The robot's brush motor needs a closed box that keeps water out and gets its heat away: 83 W at full load, in air up to 40 °C. The motor's current is turned down once its brush plate reaches 100 °C, so at full load it has to stay cooler than that.

Datum: the motor's axis at the inner face of the end plate it is bolted to. The motor is 140 long. Its can is Ø65, from 36 to 134. While the belt is being set, the motor slides 1.5 either way along a line 10° off level; soft gap filler can be injected afterwards. The end plate has four M5 clearance holes on a 76 square, centred 7.2 ahead of the axis and 3.5 above it. A flat cap with the same hole pattern closes the far end on a rubber gasket, and the motor's leads pass through it in a sealed gland. The joint with the end plate is bedded in sealant. The aluminium hood's back face is 53.7 ahead. The glass is 76 below.

We need 400 a year.

The box has the same section from end to end, so I extrude it in 6063-T6, saw it to 147 mm and powder coat it. That leaves 7 mm behind the motor for its leads. Screw ports in the four corners are tapped M5 at both ends, for end plate and cap.

The section is 90 mm square with 2 mm walls. Air round the motor would insulate it, so two 90° saddles, above and below the can, stand 2 mm off it. They leave the motor free to slide for the belt, and the gap is then filled. Webs 4 mm thick carry the heat from the saddles to the walls.

Seven fins stand under the box and seven behind it, each 12 mm high and 1.5 mm thick. They add about 49,000 mm² to the 53,000 mm² of the plain sides, and end 23 mm above the glass. The front stays flat and lies 1.5 mm from the hood, close enough for filler to pass heat there too. The final temperature has to be tested.

The model, in build123d:

```python
"""Motor box.

The origin is the middle of the 90 mm square, at the end plate's inner face: 7.2 ahead of the motor's axis and 3.5 above it.
x is forward, y downward, and z runs from the end plate to the cap.
"""

import math
from build123d import *

CORE = {3: 2.5, 4: 3.3, 5: 4.2, 6: 5, 8: 6.8, 10: 8.5}  # tap drills
BRUSH_MOTOR = dict(gear=(62, 36), can=(65, 98), tail=(64, 6), shaft=45, key=26)
ROLLER_X = 475
ROLLER_Z = 50
BELT_C = 152.5
BELT_RISE = 10
MOTOR_X, MOTOR_Z = ROLLER_X - BELT_C * math.cos(math.radians(BELT_RISE)), ROLLER_Z + BELT_C * math.sin(math.radians(BELT_RISE))
HOOD_STEP = 125
MBOX = 90
MBOX_X = 332
MBOX_L = 147
MBOX_WALL = 2
MBOX_BOLTS = 76
MBOX_THREAD = 12
MBOX_Z = HOOD_STEP - MBOX / 2
SADDLE_GAP, SADDLE_T, SADDLE_ARC, SADDLE_WEB = 2, 1.5, 90, 4
SADDLE_AT, CAN_R = (MOTOR_X - MBOX_X, MBOX_Z - MOTOR_Z), BRUSH_MOTOR["can"][0] / 2
FIN_T, FIN_H, FIN_PITCH, FINS = 1.5, 12, 10, 7  # under the box and behind it
X, Y, Z = Vector(1, 0, 0), Vector(0, 1, 0), Vector(0, 0, 1)
SIDES = (-1, 1)  # the signs of two opposite sides
DOWN = (Align.CENTER, Align.CENTER, Align.MAX)


def at(origin, z=Z, x=None):
    """A place whose z axis points along z."""
    return Location(Plane(origin, x_dir=x or (Y if abs(z.X) > 0.99 else (X - z * z.X).normalized()), z_dir=z))


def outline(points):
    """A face through corners (x, y); a third value is the corner's radius, or its chamfer if negative."""
    corners = []
    for before, here, after in zip(points[-1:] + points[:-1], points, points[1:] + points[:1]):
        p, size = Vector(here[:2]), here[2] if len(here) > 2 else 0
        a, b = (Vector(before[:2]) - p).normalized(), (Vector(after[:2]) - p).normalized()
        half = math.radians(a.get_angle(b)) / 2
        back = size / math.tan(half) if size > 0 else -size
        crown = p + (a + b).normalized() * (size / math.sin(half) - size) if size > 0 else None
        corners.append((p + a * back, crown, p + b * back))
    return joined(corners)


def joined(corners):
    edges = []
    for (start, crown, end), following in zip(corners, corners[1:] + corners[:1]):
        if (end - start).length > 1e-6:
            edges.append(Edge.make_line(start, end) if crown is None else Edge.make_three_point_arc(start, crown, end))
        if (following[0] - end).length > 1e-6:
            edges.append(Edge.make_line(end, following[0]))
    face = Face(Wire(edges))
    return face if face.normal_at().Z > 0 else -face


def holes(d, places, depth):
    """Holes from each place, against its z axis."""
    with Locations(*places):
        Cylinder(d / 2, depth, align=DOWN, mode=Mode.SUBTRACT)


MBOX_PORTS = [(e * MBOX_BOLTS / 2, f * MBOX_BOLTS / 2) for e in SIDES for f in SIDES]


def saddle(inner, t):
    """An arc of that thickness about the origin, centred on the y axis."""
    with BuildSketch() as arc:
        Circle(inner + t)
        Circle(inner, mode=Mode.SUBTRACT)
        reach = MBOX * math.tan(math.radians(SADDLE_ARC / 2))
        add(outline([(0, 0), (reach, MBOX), (-reach, MBOX)]), mode=Mode.INTERSECT)
    return arc.sketch


def motor_box_section():
    """x is forward and y downward."""
    (x0, y0), r, wall = SADDLE_AT, CAN_R + SADDLE_GAP, MBOX / 2 - MBOX_WALL
    with BuildSketch() as section:
        RectangleRounded(MBOX, MBOX, 2)
        Rectangle(2 * wall, 2 * wall, mode=Mode.SUBTRACT)
        for x, y in MBOX_PORTS:  # a screw port in each corner
            with Locations((x * 1.02, y * 1.02)):
                RectangleRounded(10, 10, 2)
        with Locations(*MBOX_PORTS):
            Circle(CORE[5] / 2, mode=Mode.SUBTRACT)
        for e in SIDES:  # over and under the motor, which stays free to slide along the belt
            add(Location((x0, y0), 90 - 90 * e) * saddle(r, SADDLE_T))
            root = y0 + e * (r + SADDLE_T / 2)
            with Locations((x0, (root + e * wall) / 2)):
                Rectangle(SADDLE_WEB, wall - e * root)
        with Locations((0, (MBOX + FIN_H) / 2)), GridLocations(FIN_PITCH, 0, FINS, 1):
            Rectangle(FIN_T, FIN_H)
        with Locations((-(MBOX + FIN_H) / 2, 0)), GridLocations(0, FIN_PITCH, 1, FINS):
            Rectangle(FIN_H, FIN_T)
    return section.sketch


def motor_box_ends():
    return [at((x, y, z), way) for z, way in ((0, -Z), (MBOX_L, Z)) for x, y in MBOX_PORTS]


with BuildPart() as box:
    extrude(motor_box_section(), amount=MBOX_L)
    holes(5, motor_box_ends(), MBOX_THREAD)

result = box.part
```
